- Face of a hand-held air-pump controller, 20,000 a year; must survive a 0.8 m fall.
- Datum: centre of the face, z outward.
- Rear half: meets it at z −30, 120 × 118 mm, corners R28; its 2 mm tongue lies 1.55 to 2.6 mm inside the outline.
- Screws from behind: four 2.9 × 9.5 at (±42.5, ±46.5), seats ending at z −12.5.
- Board: front at z −8.4, 1.6 mm thick, x ±36, y −55.5 to 46; 2.2 mm screws at (±32.5, 20), (±18, −38).
- Display: 58 × 38 at (0, 26), front at z 0.2.
- Pane with tape: 1.3 mm thick; lobes R25.3 about (±22, 26.3), straight top, R50 hollow below.
- Keys: 11.4 mm, at (0, −10.8), (±9.2, −26), (±27.6, −26); each has a 2.4 mm tab below.
- Lower wall: 11 mm hexagonal socket (x −20, z −30), USB-C (4, −11.6), jack (23, −12.5).
- Along x: foam-sleeved pump, 30.4 mm (y 19.5, z −30), foam from x −50 to −24, bare 27 mm head from x −22 to 4; cell, 18.6 mm (y 44.5, z −35.1).

The display's front stands 0.2 mm above the face, so the pane can't lie flush. I raise a rim 2 mm round it, with a recess whose floor is at z 0.7 and 0.35 mm play at the edge. Behind the rim the shell is cored out, which keeps about 2.3 mm under the pane instead of a thick patch that would sink.

The rest is a 2.6 mm ABS wall with 1° draft, injection-moulded and parted at the seam. A 1.35 mm skirt there covers the rear half's tongue. One slide forms the holes for USB-C and jack; half the hexagon is open at the seam.

Posts take the board at z −8.4 and the case screws at z −12.5. Key holes are 11.8 mm, and two short ribs beside each tab keep the key from turning.

One curved rib presses about 1 mm into the pump's foam, and two more stand 0.2 mm off the cell. With the case closed, the cell can't lift toward the face, but with its one rib alone the pump's head can. The pump's centre of mass is at x −30, 9 mm past its rib at x −38.5. In a fall on the face the foam gives, and 0.6 mm at this rib and at the one behind the motor's tail is enough to swing the head across the 6.5 mm to the board. Board and display lie between this shell and the head, so no rib of mine can reach it. I ask the board's designer for a foam pad 20 × 20 mm and 6 mm thick, glued to the board's back at (−9, 19.5), with no parts or solder joints under it. The centre of mass then lies between rib and pad, and the head meets foam before the board. The pad stands 0.5 mm off the head: a thicker one that presses on it would tilt the pump, as no rib carries the head from behind. The fall itself is to be tested.

The part in CadQuery (millimetres):

```python
"""Front shell."""

import math
import cadquery as cq

DRAFT, PLAY = 0.6, 0.15  # PLAY: a side, between mouldings that run or slip
SOCKET_FLATS = 11
SOCKET_LIP = 1.8
CASE_W, CASE_H, CASE_R = 120, 118, 28
CASE_DEPTH = 48
PARTING = -30
FRONT_EDGE, WALL, CASE_DRAFT, RIB = 9, 2.6, 1, 1.3
LIP = 2
LIP_WALL = 1.35
FLOOR = WALL - CASE_DEPTH
WINDOW_Y, WINDOW_R, WINDOW_SPAN, WINDOW_ARCH = 26.3, 25.3, 44, 50
BEZEL, RIM, SKIRT, SKIRT_DROP = 2, 2, 5.2, 2
PANE, PANE_TAPE, PANE_PLAY, WINDOW_CORE = 1, 0.3, 0.35, 1
KEY_D = 11.4
KEY_PITCH = 18.4
KEY_ROW = -26
KEY_START = -10.8
KEY_TAB, KEY_RIB = (2.4, 8.8), (2, 2.4)  # a tab of each key's flange lies between two ribs of the shell
KEYS = [(0, KEY_START), *[((k - 1.5) * KEY_PITCH, KEY_ROW) for k in range(4)]]
DISPLAY, DISPLAY_Y = (58, 38, 8.6), 26
BOARD_Z = -8.4
BOARD_THICK = 1.6
BOARD_TOP = 46
BOARD_BACK = BOARD_Z - BOARD_THICK
BOARD_SCREWS = [(-32.5, 20), (32.5, 20), (-18, -38), (18, -38)]
CASE_SCREWS, TOWER_TOP = [(x, y) for x in (-42.5, 42.5) for y in (-46.5, 46.5)], -12.5
SMALL_SCREW, CASE_SCREW = (2.2, 6.5), (2.9, 9.5)
AIR_X, USB_X, JACK_X = -20, 4, 23  # the three ports in the lower wall
USB_HOLE, USB_Z, JACK_HOLE, JACK_Z = (13, 7.2, 2), BOARD_BACK - 1.6, 8, BOARD_BACK - 2.5  # for the grips of a USB-C and a 3.5 mm plug
PUMP_AT = (-52, 19.5)
MOTOR = (24.4, 30)
SLEEVE = (3, 26)
FOAM_SQUEEZE = 0.32
CELL_Y, CELL, CELL_TAPE = 44.5, (18.6, 68), (50, 8, 1)
CELL_KEEPERS = (-24, 24)


def sin(angle):
    return math.sin(math.radians(angle))


def cos(angle):
    return math.cos(math.radians(angle))


def tan(angle):
    return math.tan(math.radians(angle))


AIR_PORT = (AIR_X, -CASE_H / 2 - PLAY - SOCKET_LIP, PARTING)  # the socket's mouth


def rounded(width, height, radius):
    return cq.Sketch().rect(width, height).vertices().fillet(radius)


def lip(inset, height):
    outline = rounded(CASE_W - 2 * inset, CASE_H - 2 * inset, CASE_R - inset)
    return cq.Workplane("XY", origin=(0, 0, PARTING)).placeSketch(outline).extrude(height, taper=CASE_DRAFT)


def front_half(inset=0):
    """The front half of the case, from the seam to its face, or the room in it."""
    return lip(inset, -PARTING - inset).faces(">Z").edges().fillet(FRONT_EDGE - inset)


def window_points(grow):
    """The window's outline, grown all round: the starts, middles and ends of its arcs, for its right half."""
    half, radius, arch = WINDOW_SPAN / 2, WINDOW_R + grow, WINDOW_ARCH - grow
    lean = math.degrees(math.asin(half / (WINDOW_R + WINDOW_ARCH)))
    top = WINDOW_Y - (WINDOW_R + WINDOW_ARCH) * cos(lean) + arch
    return [(half, WINDOW_Y + radius), (half + radius, WINDOW_Y), (half - radius * sin(lean), WINDOW_Y - radius * cos(lean)), (0, top)]


def window_outline(grow, y, z):
    a, b, c, d = window_points(grow)
    left = lambda p: (-p[0], p[1])
    return (
        cq.Workplane("XY", origin=(0, y, z))
        .moveTo(*a)
        .lineTo(*left(a))
        .threePointArc(left(b), left(c))
        .threePointArc(d, c)
        .threePointArc(b, a)
        .close()
    )


def front_skin():
    """The front shell's outside: the raised rim of the window, its recess, and the holes for display and keys."""
    bezel = cq.Solid.makeLoft([
        window_outline(SKIRT, -SKIRT_DROP, -1.8).val(),
        window_outline(RIM + 0.8, -0.5, 0.7).val(),
        window_outline(RIM - 0.3, 0, BEZEL).val(),
    ])
    recess = window_outline(PANE_PLAY, 0, BEZEL - PANE - PANE_TAPE).extrude(BEZEL)
    display = (
        cq.Workplane("XY", origin=(0, DISPLAY_Y, -WALL))
        .placeSketch(rounded(DISPLAY[0] + 1, DISPLAY[1] + 1, 1))
        .extrude(WALL + BEZEL, taper=-1)
    )
    return (
        front_half()
        .union(cq.Workplane(obj=bezel))
        .cut(recess)
        .cut(display)
        .copyWorkplane(cq.Workplane("XY"))
        .pushPoints(KEYS)
        .cskHole(KEY_D + 0.4, KEY_D + 1.6, 82, depth=WALL)
    )


def air_notch():
    """A prism along y, with two corners on x."""
    flats = SOCKET_FLATS + 2 * PLAY
    return cq.Workplane("XZ", origin=AIR_PORT).polygon(6, flats / cos(30)).extrude(-(SOCKET_LIP + WALL + 1.5))


def port_holes(past=1):
    y, depth = -(CASE_H / 2 - WALL - 1), WALL + 1 + past
    usb = cq.Workplane("XZ", origin=(USB_X, y, USB_Z)).placeSketch(rounded(*USB_HOLE)).extrude(depth, taper=-1)
    jack = cq.Workplane("XZ", origin=(JACK_X, y, JACK_Z)).circle(JACK_HOLE / 2).extrude(depth, taper=-1)
    return usb.union(jack)


def boss(at, root, tip, diameter):
    """A drafted post between two heights."""
    return cq.Workplane("XY", origin=(*at, tip)).circle(diameter / 2).extrude(root - tip, taper=-DRAFT)


def pilot(at, mouth, depth, screw):
    """The hole for a thread-forming screw, with its lead-in; depth is negative for one that points down."""
    radius, step = 0.39 * screw[0], math.copysign(0.4, depth)
    return (
        cq.Workplane("XZ", origin=(*at, mouth))
        .polyline([(0, 0), (radius + 0.3, 0), (radius, step), (radius - abs(depth) * tan(0.3), depth), (0, depth)])
        .close()
        .revolve(360, (0, 0), (0, 1))
    )


def rib(x, y, span, root, tip):
    """A drafted rib, along y."""
    grow = 2 * (root - tip) * tan(DRAFT)
    return (
        cq.Workplane("XY", origin=(x, y, tip))
        .rect(RIB, span)
        .workplane(offset=root - tip)
        .rect(RIB + grow, span + grow)
        .loft()
    )


def lying(y, z, diameter):
    """A cylinder along x."""
    return cq.Workplane("YZ", origin=(0, y, z)).circle(diameter / 2).extrude(CASE_W / 2, both=True)


SLEEVE_D = MOTOR[0] + 2 * SLEEVE[0]
CRADLE_D = SLEEVE_D - 2 * FOAM_SQUEEZE * SLEEVE[0]
SADDLE_X = PUMP_AT[0] + 13.5
CELL_Z = FLOOR + CELL_TAPE[2] + CELL[0] / 2

skin, room, rebate, notch, ports = front_skin(), front_half(WALL), lip(LIP_WALL, LIP + 0.2), air_notch(), port_holes()
root = WINDOW_CORE - WALL + 0.2
posts = [boss(at, -WALL + 0.5, TOWER_TOP, 6) for at in CASE_SCREWS] + [boss(at, root, BOARD_Z, 4.8) for at in BOARD_SCREWS]
pilots = [pilot(at, TOWER_TOP, -TOWER_TOP - WALL - 0.6, CASE_SCREW) for at in CASE_SCREWS] + [pilot(at, BOARD_Z, -BOARD_Z - WALL, SMALL_SCREW) for at in BOARD_SCREWS]
saddle = rib(SADDLE_X, PUMP_AT[1], 22, root, PARTING + 11).cut(lying(PUMP_AT[1], PARTING, CRADLE_D))
keepers = [
    rib(x, (BOARD_TOP + 1 + CASE_H / 2) / 2, CASE_H / 2 - BOARD_TOP - 1, root, PARTING + LIP + 0.5)
    .intersect(front_half(-root))
    .cut(lying(CELL_Y, CELL_Z, CELL[0] + 0.4))
    for x in CELL_KEEPERS
]  # they shut the cell into its cradle
key_ribs = [
    rib(x + side * ((KEY_TAB[0] + RIB) / 2 + 0.25), y - KEY_TAB[1] + KEY_RIB[0] / 3, KEY_RIB[0], 0.2 - WALL, -WALL - KEY_RIB[1])
    for x, y in KEYS
    for side in (-1, 1)
]

shell = skin.cut(room).cut(rebate).cut(notch).cut(ports)
for part in [*posts, saddle, *keepers, *key_ribs]:
    shell = shell.union(part)
for hole in pilots:
    shell = shell.cut(hole)

result = shell
```
